Beside a foil winding machine, people work close to roller links that air cylinders move up and down. A flat guard face stands off the machine's side plate, and the part wanted here closes the gap all round it.

Requirements, measured from the face's lower left corner:

- Face: 2 mm steel sheet with corners at (0, 0), (510, 0), (800, 280), (800, 1,000), (280, 1,000) and (0, 720) mm. Their radii are 18, 30, 30, 45, 30 and 30 mm. Stay within this outline.
- Gap from face to side plate: 118 mm.
- A fixed air cylinder passes up through the top side, 204 mm wide, centred at 620 mm, 110 mm out from the side plate.
- The guard slides straight onto the plate, with the cylinder in place.
- No hand may pass at the cylinder.
- No load; screws hold the face.
- Clean indoor hall, eight a year.

This is a closed wall round a six-sided face, with one cylinder in its way. I made it from one strip of 2 mm DC01, about 3.2 m long and 118 mm wide. The sheet bends easily and matches the face's thickness for welding. Laser cutting and bending need no tools of their own for eight a year.

The strip follows the inside of the face's outline, flush with its edge. Its ends are welded across a 0.5 mm gap in the middle of the straight bottom side, clear of any bend.

The cylinder needs a notch, not a hole, because the guard slides on toward the plate. The notch is open on the plate's side, 210 mm wide and 111 mm deep. It leaves 3 mm at each side of the cylinder and 1 mm in front, too little for a hand. The 7 mm left beside the face keeps the strip in one piece while it is bent.

The model, in FreeCAD:

```python
"""Side guard rim, with x and z as on the machine and y its own.

The face's lower left corner is at x = 2415, z = 945; y runs from the face's front, at 0, to the side plate, at 120.
"""

import math
import FreeCAD as App
import Part
from FreeCAD import Vector

GUARD_T = 2
LOWER_SLOPE = 15  # degrees; it does not shape this rim
BRIDLES = {"upper": (3035, 1385, 0, 505), "lower": (2550, 1075, LOWER_SLOPE, 605)}  # braked roller, lean, height of the nip cylinders
NIP_CYLINDER = (204, 110, 230)
SIDE_GUARD, SIDE_GUARD_DEPTH = [(2415, 945, 18), (2925, 945, 30), (3215, 1225, 30), (3215, 1945, 45), (2695, 1945, 30), (2415, 1665, 30)], 120


def rounded(corners, inset=0):
    """A polygon in XZ, moved inwards by the inset; the third number rounds that corner."""
    spots, runs = [Vector(u, GUARD_T, v) for u, v, _ in corners], []
    for k, spot in enumerate(spots):
        radius = corners[k][2]
        a = (spots[k - 1] - spot).normalize()
        b = (spots[(k + 1) % len(spots)] - spot).normalize()
        half = a.getAngle(b) / 2
        back = radius / math.tan(half)
        centre = spot + (a + b).normalize() * (radius / math.sin(half))
        runs.append([centre + (p - centre).normalize() * (radius - inset) for p in (spot + a * back, spot, spot + b * back)])
    edges = []
    for k, run in enumerate(runs):
        edges.append(Part.LineSegment(runs[k - 1][-1], run[0]).toShape())
        edges.append(Part.Arc(*run).toShape())
    return Part.Face(Part.Wire(edges))


# A strip bent round the inside of the outline
way = Vector(0, SIDE_GUARD_DEPTH - GUARD_T, 0)
piece = rounded(SIDE_GUARD).extrude(way).cut(rounded(SIDE_GUARD, GUARD_T).extrude(way))

# Its seam in the middle of the bottom side
(left, bottom, _), (right, _, _) = SIDE_GUARD[:2]
seam = Part.makeBox(0.5, SIDE_GUARD_DEPTH, GUARD_T + 2, Vector((left + right) / 2 - 0.25, GUARD_T - 1, bottom - 1))

x, (width, depth, _) = BRIDLES["upper"][0], NIP_CYLINDER
notch = Part.makeBox(width + 6, depth + 1, 20, Vector(x - width / 2 - 3, SIDE_GUARD_DEPTH - depth - 1, 1930))

result = piece.cut(seam).cut(notch)
Part.show(result)
```
